In a small robot joint, a disc spring (21.2 mm bore, 30 mm outside) presses the brake star against a collar on the motor shaft with 110 N, and something must hold the spring's inner edge at its set height for life, through stops in which the star slips. The hollow steel shaft has a 14 mm bore and offers a 20.04 mm seat, 4.85 mm long, between a 21 mm shoulder, whose chamfer leaves it a face out to 20.42 mm, and the end of a 30 mm rotor that is bonded on afterwards; the windings leave 33 mm around it, and 600 are needed a year.

The spring's height sets the slip torque, so the stop must not creep. A nut would need a thread and a lock; a plain ring pressed up to the shoulder takes its height from the shaft and needs no setting.

I turn it from 42CrMo4, 20 mm in the bore, 26 mm outside and 4.85 mm long, which fills the space up to the rotor. The 0.04 mm of interference on a hollow shaft gives about 60 MPa of pressure. On some 300 mm² with friction of 0.1 that holds 1.8 kN, far above the spring's 110 N. The hoop stress at the bore is about 230 MPa, which this steel bears.

The outside, less its chamfer, leaves a face from 21.2 to 25.4 mm for the spring's edge and stays inside the rotor's 30 mm. Small chamfers at both ends start the press fit.

As drawn, the ring has no sound stop: its bore chamfer opens to 20.4 mm and the shoulder's face ends at 20.42 mm, so the two meet on a rim only 0.01 mm wide, which the press would crush. I therefore ask the shaft's designer, before either part is made, to break the shoulder's edge by 0.1 mm at most; its face then reaches 20.8 mm and bears the ring on a width of 0.2 mm, at about 140 MPa under a pressing force of 1.8 kN. The ring keeps its 0.2 mm chamfer to clear the corner between seat and shoulder, for which I ask a radius of 0.15 mm at most.

The part in FreeCAD (millimetres):

```python
"""Small clutch ring, drawn where it sits in the drive: the end at the shoulder and the spring is at z = -47.85, the end at the rotor at z = -43."""

import FreeCAD as App
import Part
from FreeCAD import Vector

ball = (17, 26, 5)
stack = (-43, -35)
back = -53
disc = (30, 0.5, 0.65)
END_SPIGOT = 2
STAR_T = 2
STAR_GAP = 0.5

star_z = back + END_SPIGOT + STAR_GAP
clutch_z = star_z + STAR_T + disc[2]

outer_r = (ball[0] + 9) / 2
inner_r = (ball[0] + 3) / 2
length = stack[0] - clutch_z
base = Vector(0, 0, clutch_z)

ring = Part.makeCylinder(outer_r, length, base).cut(Part.makeCylinder(inner_r, length, base))

# a lead-in on each open edge
for r, lead in ((outer_r, 0.3), (inner_r, 0.2)):
    edges = [e for e in ring.Edges if isinstance(e.Curve, Part.Circle) and abs(e.Curve.Radius - r) < 1e-4]
    ring = ring.makeChamfer(lead, edges)

result = ring
Part.show(result)
```
